- Sits between a force sensor and a tool coupling in a heated massage head, and keeps the heat from the sensor.
- Sensor side: flat face, 31.5 mm recess 5 mm deep, four M6 threads on a 50 mm circle, 13 mm deep.
- Coupling side: flat face, 31.46 mm spigot 4 mm high, four M6 × 50 stainless screws on the same circle, with 10 mm of coupling under their heads.
- Distance between the two faces: up to 33 mm.
- The coupling may reach 41 °C; the sensor should stay near 25 °C, with no more than 2 W flowing into it.
- A 4 mm cable runs down the middle, and the sensor's own 2 mm lead beside it, 10 mm off the axis. A 1.2 mm coax must leave sideways.
- Load: 80 N along the axis, and the clamping of the screws.
- 200 a year.

The heat limit picks the material. The section is 2,200 mm² after the screw holes. Over 29.5 mm and 16 K, phenolic laminate at about 0.25 W/m K passes 0.3 W; aluminium would pass some 200 W. The four stainless screws add up to 0.9 W, so the total stays under 2 W. Laminate is also hard enough to be clamped by M6 screws, where a soft plastic would creep.

I turn it from laminate bar, to 63 mm outside and 31.5 mm inside. The length of 29.5 mm leaves 50 − 10 − 29.5 = 10.5 mm of screw in the sensor's 13 mm threads.

A 4 mm pilot centres it in the sensor, and its bore takes the coupling's spigot. The pilot and a 3 mm web behind it have a bore of 24 mm, which still passes the cable and, with 1 mm to spare, the sensor's lead.

The coax leaves by a 5 mm radial hole at 45°, midway between two screws.

CAD program (CadQuery, mm):

```python
"""Head spacer, sensor side up. The origin is off the part: the sensor's face is at z = -115.5, the coupling's at z = -145."""

import cadquery as cq

CLEAR = {3: 3.4, 4: 4.5, 5: 5.5, 6: 6.6, 8: 9}
LEAD_IN = 0.5
SLIP = 0.04
ISO_D = 63
ISO_PCD = 50
ISO_BORE = 31.5
FLANGE_Z = -89
SENSOR_H = 26.5
SPACER_END = -145
COAX_Z, COAX_ANGLE = -126, 45  # where the coax leaves the head spacer

SENSOR_END = FLANGE_Z - SENSOR_H
PILOT_H = 4

head_spacer_section = [
    (24 / 2, SENSOR_END + PILOT_H),
    ((ISO_BORE - SLIP) / 2, SENSOR_END + PILOT_H),
    ((ISO_BORE - SLIP) / 2, SENSOR_END),
    (ISO_D / 2, SENSOR_END),
    (ISO_D / 2, SPACER_END),
    (ISO_BORE / 2, SPACER_END),
    (ISO_BORE / 2, SENSOR_END - 3),
    (24 / 2, SENSOR_END - 3),
]

# of laminate: it keeps the coupling's heat from the force sensor
spacer = (
    cq.Workplane("XZ")
    .polyline(head_spacer_section)
    .close()
    .revolve(360, (0, 0), (0, 1))
    .edges("%CIRCLE")
    .edges(cq.selectors.RadiusNthSelector(-1))
    .chamfer(LEAD_IN)
    .faces(">Z")
    .edges(cq.selectors.RadiusNthSelector(-1))
    .chamfer(LEAD_IN)
    .faces("<Z")
    .edges(cq.selectors.RadiusNthSelector(0))
    .chamfer(LEAD_IN)
)

screw_holes = (
    cq.Workplane("XY", origin=(0, 0, SPACER_END))
    .polarArray(ISO_PCD / 2, 0, 360, 4)
    .circle(CLEAR[6] / 2)
    .extrude(SENSOR_END - SPACER_END)
)

coax_hole = (
    cq.Workplane("YZ", origin=(0, 0, COAX_Z))
    .circle(5 / 2)
    .extrude(ISO_D)
    .rotate((0, 0, 0), (0, 0, 1), COAX_ANGLE)
)

result = spacer.cut(screw_holes).cut(coax_hole)
```
